One side of a small clockwork motor is a separate plate that goes on over five upright shafts. From the winding arbor's axis, y to the rear and z up, in mm: arbor journal 4.5 across at (0, 0); crankshaft 2.5 at (0, −14.5); two pivots of 1.5 at (9.66, −17.09) and (18.66, −17.09); a fixed pillar of 3.5 at (0, 15.5). Four tangs of the opposite side, 0.5 × 3 mm, come through at y = −15.3 and 25, z = −21 and −2, and are folded over. No bearing sees more than 10 N. A crank turns 0.8 mm outside the plate's inner face, and the floor is at z = −25.9. The train is oiled once, after assembly, for life. 30,000 motors are built a year.

What matters here is the distance between the holes, because it sets the mesh of the gears. A compound die cuts bearings, slots and outline in one stroke, so they cannot shift against each other. The plate is 0.5 mm DC01, zinc plated, and stays flat.

Half a millimetre leaves 0.3 mm to the crank. The shafts run directly in the sheet: 10 N on the thinnest pivots, of 1.5 mm, is 10/(1.5 × 0.5) = 13 MPa, low enough for plain oiled holes on short runs. They have 0.12 mm of play, and the fixed pillar only 0.06 mm.

The slots are 0.62 × 3.12 mm. The outline goes 2.2 mm past the middle of each row of tangs, which leaves 1.9 mm of metal outside the slots. Above the tangs it narrows towards the pillar. Two windows, 8 and 14 mm across, let the oiler reach the train.

CAD program (build123d, mm):

```python
"""Motor plate, drawn flat: x is the brief's y, y is its z plus 60, so the arbor's axis is at (0, 60), and z runs from the outer face to the inner."""

from math import radians, sin, tan
from typing import NamedTuple
from build123d import *

TIN = 0.25  # a tab's gauge unless another is given; the tangs have their own
BASE_T = 0.4  # gauge of the floor under the motor
FOLD_R = 0.2  # inside radius of a folded tin tab


class Tab(NamedTuple):
    """A tab: its stem goes through a slot, and its round-tipped leaf is folded over by the angle."""
    width: float
    stem: float
    leaf: float
    angle: float = 90
    t: float = TIN
    r: float = FOLD_R

    @property
    def length(self):
        return self.stem + radians(self.angle) * (self.r + self.t / 2) + self.leaf

    @property
    def tip_r(self):
        return min(self.width / 2 - 0.1, self.leaf - 0.3)


BASE_Z = 33.7
ARBOR_Z = 60
MODULE = 0.5
MAIN_TEETH = 48
PINION_TEETH = 10
WHEEL_TEETH = 30
GUIDE_RISE = 30
PLAY = 0.12
ESCAPE_DIP, ANCHOR_REACH = 15, 9
ARBOR = Vector(0, ARBOR_Z)
CRANK = ARBOR - Vector(0, MODULE * (MAIN_TEETH + PINION_TEETH) / 2)
GUIDE = CRANK + Vector(0, GUIDE_RISE)
ESCAPE = CRANK + Vector(MODULE * (WHEEL_TEETH + PINION_TEETH) / 2, 0).rotate(Axis.Z, -ESCAPE_DIP)
ANCHOR = ESCAPE + Vector(ANCHOR_REACH, 0)
FRAME_T = 0.5
FRAME_BEND_R = 0.3
FRAME_Y = (-15.3, 25)
FRAME_TOP = 81
FRAME_Z = BASE_Z + BASE_T
WALL_TOP, TANG_Z, PLATE_LIP = 64, (39, 58), 2.2
TANG = Tab(3, FRAME_T - FRAME_BEND_R, 1.4, 90, FRAME_T, FRAME_BEND_R)
OIL_WINDOWS = [(-8.2, 41, 8), (14.5, 54.5, 14)]  # y, height, diameter
JOURNAL_D = 4.5
SHAFT_D = 2.5
SPINDLE_PIVOT_D = 1.5
POST_NECK_D = 3.5


def rounded(corners):
    """A flat outline through (x, y, corner radius)."""
    points, rounds = [Vector(c[:2]) for c in corners], []
    for k, corner in enumerate(corners):
        at = points[k]
        a, b = (points[k - 1] - at).normalized(), (points[(k + 1) % len(points)] - at).normalized()
        half = radians(a.get_angle(b)) / 2
        r = corner[2] if len(corner) > 2 else 0
        rounds.append((at + a * (r / tan(half)), at + (a + b).normalized() * (r / sin(half) - r) if r else None, at + b * (r / tan(half))))
    with BuildSketch() as sketch:
        with BuildLine():
            for (_, _, last), (start, middle, end) in zip(rounds[-1:] + rounds, rounds):
                if (start - last).length > 1e-4:
                    Line(last, start)
                if middle is not None:
                    ThreePointArc(start, middle, end)
        make_face()
    return sketch.sketch


def frame_side(lip, corner):
    """Outline of a side of the motor, which reaches so far past the middles of the walls."""
    front, back = FRAME_Y[0] - lip, FRAME_Y[1] + lip
    return [(front, FRAME_Z, corner), (back, FRAME_Z, corner), (back, WALL_TOP, corner), (5, FRAME_TOP, 5), (-7, FRAME_TOP, 5), (front, WALL_TOP, corner)]


def bores(arbor_d):
    """The bearings in a side of the motor, and two windows to oil the train through."""
    with BuildSketch() as holes:
        for at, d in ((ARBOR, arbor_d), (CRANK, SHAFT_D), (ESCAPE, SPINDLE_PIVOT_D), (ANCHOR, SPINDLE_PIVOT_D), (GUIDE, POST_NECK_D - PLAY / 2)):
            with Locations(at):
                Circle((d + PLAY) / 2)
        for y, z, d in OIL_WINDOWS:
            with Locations((y, z)):
                Circle(d / 2)
    return holes.sketch


with BuildPart() as plate:
    with BuildSketch():
        add(rounded(frame_side(PLATE_LIP, 1.5)))
        add(bores(JOURNAL_D), mode=Mode.SUBTRACT)
        with Locations([(y, z) for y in FRAME_Y for z in TANG_Z]):
            Rectangle(FRAME_T + PLAY, TANG.width + PLAY, mode=Mode.SUBTRACT)
    extrude(amount=FRAME_T, dir=(0, 0, 1))

result = plate.part
```
